A cordless drill that drives a robot's wheel lies on its side, with its grip in a trench 45 mm wide across a beech block. The block's top is 104 × 64 mm and lies level with the top of the grip. A cover must keep the grip in the trench. It is held by two 4 mm countersunk wood screws with 8 mm heads, on the block's long centreline, 38 mm each side of the trench's middle.

At stall the drill reacts with 8.6 N m, and the block's middle sits 102 mm from the drill's axis, so the grip can lift against the cover with 84 N. The cover comes off for drill changes. Indoor use; two a year.

The cover is a short beam between two screws. At 84 N over the 76 mm span it bends with 1.6 N m. A 3 mm plate, 64 mm wide, has a section modulus of 96 mm³, so the stress is about 17 MPa. That is low for 5052-H32 aluminium, and the plate stays stiff enough to hold the grip still.

I keep the block's outline, 104 × 64 mm, so the plate bears on the wood on both sides of the trench and covers the full length of the grip inside it. The corners have a 2 mm radius.

The thickness also suits the screws: the countersinks are 1.75 mm deep and leave metal under the heads. The blank is laser cut, then drilled and countersunk. It needs no fold and no tool of its own.

The model, in build123d:

```python
"""Grip plate."""

from build123d import *

UP = (0, 0, 1)
DOWN = (0, 0, -1)
STANDING = (Align.CENTER, Align.CENTER, Align.MIN)
M4_CLEAR = 4.5
WOOD_SINK = 8
CRADLE_W = 104
CRADLE_L = 64
GRIP_PLATE_T = 3
CRADLE_TOP_SCREWS = [(38, 0), (-38, 0)]


def at(point, way=UP):
    """A place whose z axis points that way."""
    return Plane(point, z_dir=way).location


def holes(points, way, d, depth, sink=0):
    """Holes into the piece being built, from each point; sink is the mouth of a 90 degree countersink."""
    with Locations(*[at(point, way) for point in points]):
        Cylinder(d / 2, depth, align=STANDING, mode=Mode.SUBTRACT)
        if sink:
            Cone(sink / 2, d / 2, (sink - d) / 2, align=STANDING, mode=Mode.SUBTRACT)


def level(points, z):
    return [(x, y, z) for x, y in points]


with BuildPart() as plate:
    with BuildSketch():
        RectangleRounded(CRADLE_W, CRADLE_L, 2)
    extrude(amount=GRIP_PLATE_T)
    holes(level(CRADLE_TOP_SCREWS, GRIP_PLATE_T), DOWN, M4_CLEAR, GRIP_PLATE_T, WOOD_SINK)

result = plate.part
```
